An exchangeable tube block, 112 mm wide, is heated, cooled and shaken on this part, which lies on two 40 mm square Peltier modules at x ±27.5 mm; heights count from its top and y from the modules' centre to the rear. In front, two hooks turn 12° about an axis at y −51.5, z −1.5 and reach down to z −4.8; the block also needs pins with 5.02 × 5.5 mm shanks at y −40.5 and 29 and M3 studs at (±5.5, 41.5), and pushes sideways with 49 N. From below come a 4 mm dowel at (0, 12), sensors up to 6 mm across at (0, 0) and (±17, 26) and a 20 × 7.5 × 4 mm cut-out at y −26, M3 screws with 4.6 mm of head and washers clamp it at (±27.5, ±25), a rubber boot with a 1.8 mm bead seals its 112 × 94 mm flank at z −4.7 against spills, and 2,000 are made a year at 0 to 105 °C.

The modules cover only 3,200 of some 10,500 mm², so the plate must spread their heat sideways to the outer tubes. I mill it from 6061 aluminium, which conducts well and gives flat faces on both sides.

It is 8 mm thick. The sensors then sit 7 mm deep, 1 mm below the block, and the pins get blind bores of 6.5 mm, so no spill runs through them. More thickness would slow heating: each millimetre adds 28 g.

In front, a lip 3 mm thick and 7 mm long stands out from the body. Its edge is round, with 1.5 mm radius, so that the hooks can turn on it, and the body stays about 5 mm behind their tips.

A groove 1.5 mm wide and 2 mm deep runs round the flank under the lip and squeezes the boot's bead by 0.3 mm. The clamping screws stand in 5 mm counterbores, which keeps their heads below the block's face and leaves 3 mm of metal under them. The dowel's bore takes the shaking load off the modules.

CAD program (OpenSCAD, mm):

```openscad
// Thermal plate. Its top, on which the block lies, is at z = 0.

$fn = 96;

MODULE_X = 27.5;
STACK_PITCH = [2 * MODULE_X, 50];
STACK_BORE = 8;
STACK_SINK = 5;
DOWEL = [0, 12];
DOWEL_D = 4;
DOWEL_DEPTH = 5;
PLATE_W = 112;
PLATE_FRONT = -53;
PLATE_REAR = 48;
PLATE_T = 8;
PLATE_R = 4;
LIP_R = 1.5;
LIP_L = 7;
PLATE_L = PLATE_REAR - PLATE_FRONT - LIP_L;  // without the lip
PLATE_Y = (PLATE_REAR + PLATE_FRONT + LIP_L) / 2;
GROOVE_Z = -4.7;  // for the boot's bead
GROOVE_W = 1.5;
GROOVE_DEPTH = 2;
CUTOUT_Y = -26;
CUTOUT_POCKET = [27, 9, 3.5];  // width, length, corner radius
CUTOUT_T = 4;
SENSOR_D = 6;
SENSOR_DEPTH = 7;
CODES = [[-17, 26], [17, 26]];  // Hall sensors under the coding magnets
GUIDES = [[0, -40.5], [0, 29]];
GUIDE_SHANK = [5, 5.5];  // diameter, length
STUDS = [[-5.5, 41.5], [5.5, 41.5]];
CLEAR_3 = 3.4;
PRESS = 0.02;
eps = 0.01;

function corners(pitch) =
    [for (c = [[-1, -1], [1, -1], [1, 1], [-1, 1]]) [c.x * pitch.x / 2, c.y * pitch.y / 2]];

// A round boss or hole, d across, from z0 up to z1.
module rod(d, z0, z1) {
    translate([0, 0, z0]) cylinder(d = d, h = z1 - z0);
}

// The sketch, laid at z0 and extruded up to z1.
module pad(z0, z1) {
    translate([0, 0, z0]) linear_extrude(z1 - z0) children();
}

module rounded(w, l, r, y = 0) {
    translate([0, y]) offset(r = r) square([w - 2 * r, l - 2 * r], center = true);
}

// The thermal plate under its lip.
module plate_outline(grow = 0) {
    rounded(PLATE_W + 2 * grow, PLATE_L + 2 * grow, PLATE_R + grow, y = PLATE_Y);
}

// The round lip that the hooks turn on.
module lip() {
    rotate([90, 0, 90])
        linear_extrude(PLATE_W, center = true)
            translate([PLATE_FRONT + LIP_L, -LIP_R])
                hull()
                    for (i = [-1, 1])
                        translate([i * (LIP_L - LIP_R), 0]) circle(r = LIP_R);
}

difference() {
    union() {
        pad(-PLATE_T, 0) plate_outline();
        lip();
    }

    pad(GROOVE_Z - GROOVE_W / 2, GROOVE_Z + GROOVE_W / 2)
        difference() {
            plate_outline(1);
            plate_outline(-GROOVE_DEPTH);
        }

    for (pos = corners(STACK_PITCH))
        translate(pos) {
            rod(CLEAR_3, -PLATE_T - eps, eps);
            rod(STACK_BORE, -STACK_SINK, eps);
        }

    for (pos = STUDS)
        translate(pos) rod(3, -PLATE_T - eps, eps);

    for (pos = GUIDES)
        translate(pos) {
            rod(GUIDE_SHANK[0], -GUIDE_SHANK[1] - 0.5, eps);
            rod(GUIDE_SHANK[0] - 0.2, -GUIDE_SHANK[1] - 1, eps);
        }

    translate(DOWEL) {
        rod(DOWEL_D + PRESS, -PLATE_T - eps, DOWEL_DEPTH - PLATE_T);
        rod(DOWEL_D - 0.2, -PLATE_T - eps, DOWEL_DEPTH + 0.5 - PLATE_T);
    }

    for (pos = concat(CODES, [[0, 0]]))
        translate(pos) rod(SENSOR_D, -PLATE_T - eps, SENSOR_DEPTH - PLATE_T);

    pad(-PLATE_T - eps, CUTOUT_T - PLATE_T)
        rounded(CUTOUT_POCKET[0], CUTOUT_POCKET[1], CUTOUT_POCKET[2], y = CUTOUT_Y);
}
```
